Side plate of a camera head's housing. It closes the housing and carries one end of the shaft that tilts the cameras. Datum: tilt axis on the housing's side face; x ahead, z up; mm.

- Housing ring: x −52 to 132, z −58 to 66, outside corners bevelled 9. Its walls are 8 thick above and below, 4 at the ends.
- M3 threads in the ring at x −36, 70, 116, z −54 and 62.
- Dowels of 4 mm stand out 4 at (−24, −54) and (92, 62).
- Shaft 17, with a bearing 17 × 30 × 7 fitted from inside and a lip seal 17 × 25 × 4 from outside.
- A camera pod turns past, its wall 15 from the side face and its screw heads 12.8.
- Bearing load: 20 N, and 100 N when the robot hits its end stop.
- IP54, with liquid gasket between ring and plate; weight counts, since the head hangs and turns.
- 150 a year.

The bearing's place sets how freely the tilt shaft turns, so the plate is milled from 6061 aluminium, with the bearing seat and dowel holes cut true to each other.

It is 12 thick: 7 for the bearing and 5 for the seal, whose smaller bore leaves a shoulder for the outer ring. The pod's wall still passes 3 mm away, and its screw heads 0.8 mm. The bearing seat is 0.02 under size for a tight fit.

The dowel near the bearing enters a round hole. The far one enters a slot of 4 × 5 that points at the first, so small errors in their distance don't jam the plate.

A pocket of 92 × 94, 8 deep, takes out about 185 g where nothing is mounted and leaves a 4 mm skin.

The outer edges are bevelled 6. The screw heads sit 6 deep, just where the bevel ends, so each bears on a full ring of metal.

The part in CadQuery (millimetres):

```python
"""Near cheek."""

import math
import cadquery as cq

CLEAR = {2: 2.4, 3: 3.4, 4: 4.5, 5: 5.5, 6: 6.6, 8: 9}  # clearance holes, ISO 273
CAP_SEAT = {3: 6, 4: 8}
LEAD_IN = 0.5
TILT_DROP = 66
HOUSING_FRONT, HOUSING_H, HOUSING_BEVEL = 132, 124, 9
HOUSING_REAR = -52
CHEEK_T = 12
CHEEK_EDGE = 6
TILT_SEAL = (17, 25, 4)
B6903 = (17, 30, 7)
N7 = 0.02  # under size, for an outer ring that turns or has no clip
TILT_SEAT = B6903[1] - N7
DOWEL_D = 4
DOWEL_FLOAT = 0.5  # of two dowels far apart, one enters a slot that points at the other and has this room at each end
FRAME_Z = (TILT_DROP - HOUSING_H, TILT_DROP)
CHEEK_SCREWS = [(x, z) for x in (-36, 70, 116) for z in (FRAME_Z[0] + 4, FRAME_Z[1] - 4)]
CHEEK_DOWELS, CHEEK_DOWEL_DEPTH = [(92, FRAME_Z[1] - 4), (-24, FRAME_Z[0] + 4)], 4.5  # the cheek has a slot for the first, and a hole for the one by the bearing
CHEEK_POCKET = (76, 4, 92, 94, 8)  # middle, length, height and depth

inner = cq.Workplane("XZ")
outer = cq.Workplane("XZ", origin=(0, -CHEEK_T, 0))

plate = (
    cq.Workplane("XZ")
    .moveTo((HOUSING_REAR + HOUSING_FRONT) / 2, (FRAME_Z[0] + FRAME_Z[1]) / 2)
    .rect(HOUSING_FRONT - HOUSING_REAR, HOUSING_H)
    .extrude(CHEEK_T)
    .edges("|Y")
    .chamfer(HOUSING_BEVEL)
    .faces("<Y")
    .edges()
    .chamfer(CHEEK_EDGE)
)

# bearing and seal seats, with their lead-ins
plate = (
    plate.copyWorkplane(outer)
    .hole(TILT_SEAL[1])
    .copyWorkplane(inner)
    .circle(TILT_SEAT / 2)
    .cutBlind(B6903[2])
    .faces("<Y or >Y")
    .edges("%CIRCLE")
    .chamfer(LEAD_IN)
)

x, z, length, height, depth = CHEEK_POCKET
pocket = (
    cq.Workplane("XZ")
    .center(x, z)
    .rect(length, height)
    .extrude(depth)
    .edges("|Y")
    .fillet(9)
)
plate = plate.cut(pocket)

plate = (
    plate.copyWorkplane(outer)
    .pushPoints(CHEEK_SCREWS)
    .cboreHole(CLEAR[3], CAP_SEAT[3], 6)
)

# dowel hole: reamed, with the pilot hole 1 mm deeper
plate = (
    plate.copyWorkplane(inner)
    .pushPoints(CHEEK_DOWELS[1:])
    .circle(DOWEL_D / 2)
    .cutBlind(CHEEK_DOWEL_DEPTH)
    .copyWorkplane(inner)
    .pushPoints(CHEEK_DOWELS[1:])
    .circle((DOWEL_D - 0.2) / 2)
    .cutBlind(CHEEK_DOWEL_DEPTH + 1)
)

# dowel slot: as wide as its dowel, and in line with the other dowel
place, other = CHEEK_DOWELS
plate = (
    plate.copyWorkplane(inner)
    .pushPoints([place])
    .slot2D(
        2 * DOWEL_FLOAT + DOWEL_D,
        DOWEL_D,
        math.degrees(math.atan2(other[1] - place[1], other[0] - place[0])),
    )
    .cutBlind(CHEEK_DOWEL_DEPTH)
)

result = plate
```
